- Wheel of a levelling foot under a laboratory balance. Users turn it by hand while the balance stands on it.
- Datum: the bench, and the foot's vertical axis.
- It carries a bought M6 x 16 hexagon screw, thread upward, pitch 1 mm. The head is 10 mm across flats and 4 mm high, and its thread side lies 7 mm above the bench. Wheel and screw must turn as one.
- The screw runs in the balance's base, whose underside is 12.5 mm above the bench at the normal setting. At least 1 mm of upward adjustment must remain.
- Fingers reach the wheel from the front or rear, where the base's edge is about 13 or 8 mm from the axis.
- Load: a 4.5 kg balance with 2 N on its pan and a 50 N push, rocking on two feet: (44 + 2 + 50) / 2 = 48 N.
- Wiped with water or 70% ethanol.
- 80,000 a year.

The screw has to turn with the wheel for good, so I mould the wheel round its head. The hexagon passes on the torque without glue or a press fit. PA6 is tough and takes wiping with ethanol.

The rim is 45 mm across, so it stands well out past the base's edge, and 44 shallow flutes give grip. The wheel stands on a flat only 8 mm across. Bench friction therefore acts about 2.7 mm from the axis and the fingers at 22.5 mm, which makes turning under load easy. At 48 N the flat sees 48 / 50 = 1 MPa.

There is 3 mm of nylon under the screw's head and 4 mm over it. The wheel's top is 11 mm above the bench, which leaves 1.5 mm of upward adjustment. A ring-shaped recess from below leaves a 2.5 mm top and a rim of about 2 mm behind the flutes, so no thick mass sinks as it cools.

The model, in CadQuery:

```python
"""Foot wheel."""

from math import cos, radians, tan
import cadquery as cq

WALL = 2.5
WHEEL_D, WHEEL_Z, WHEEL_H, WHEEL_RIBS = 45, 2, 9, 44
STUD_Z = 7
STUD_L = 16


def boss(x, y, z0, z1, d, draft=1):
    """A round boss or core pin, d across at z0, which narrows toward z1."""
    h = abs(z1 - z0)
    return cq.Solid.makeCone(d / 2, d / 2 - h * tan(radians(draft)), h, cq.Vector(x, y, z0), cq.Vector(0, 0, z1 - z0))


def turned(profile):
    """Radius and height, revolved about z."""
    return cq.Workplane("XZ").polyline(profile).close().revolve(360, (0, 0, 0), (0, 1, 0))


def hex_bolt(d, length, flats, head):
    shank = cq.Workplane("XY").circle(d / 2).extrude(-length)
    return cq.Workplane("XY").polygon(6, flats / cos(radians(30))).extrude(head).union(shank)


def make_stud():
    return hex_bolt(6, STUD_L, 10, 4)


top = WHEEL_Z + WHEEL_H
stud = make_stud().rotate((0, 0, 0), (1, 0, 0), 180).translate((0, 0, STUD_Z))
groove = boss(0, 0, top, WHEEL_Z, 1.8)
grooves = (
    cq.Workplane("XY")
    .polarArray(WHEEL_D / 2, 180 / WHEEL_RIBS, 360, WHEEL_RIBS)
    .eachpoint(lambda loc: groove.moved(loc), True)
)

result = (
    cq.Workplane(obj=boss(0, 0, WHEEL_Z, top, WHEEL_D))
    .faces(">Z").edges().chamfer(0.6)
    .cut(grooves)
    .cut(turned([(8.5, WHEEL_Z), (WHEEL_D / 2 - 2.8, WHEEL_Z), (WHEEL_D / 2 - 3, top - WALL), (8.7, top - WALL)]))
    .union(turned([(0, 0), (4, 0), (8.5, WHEEL_Z), (0, WHEEL_Z)]))
    .cut(stud)
)
```
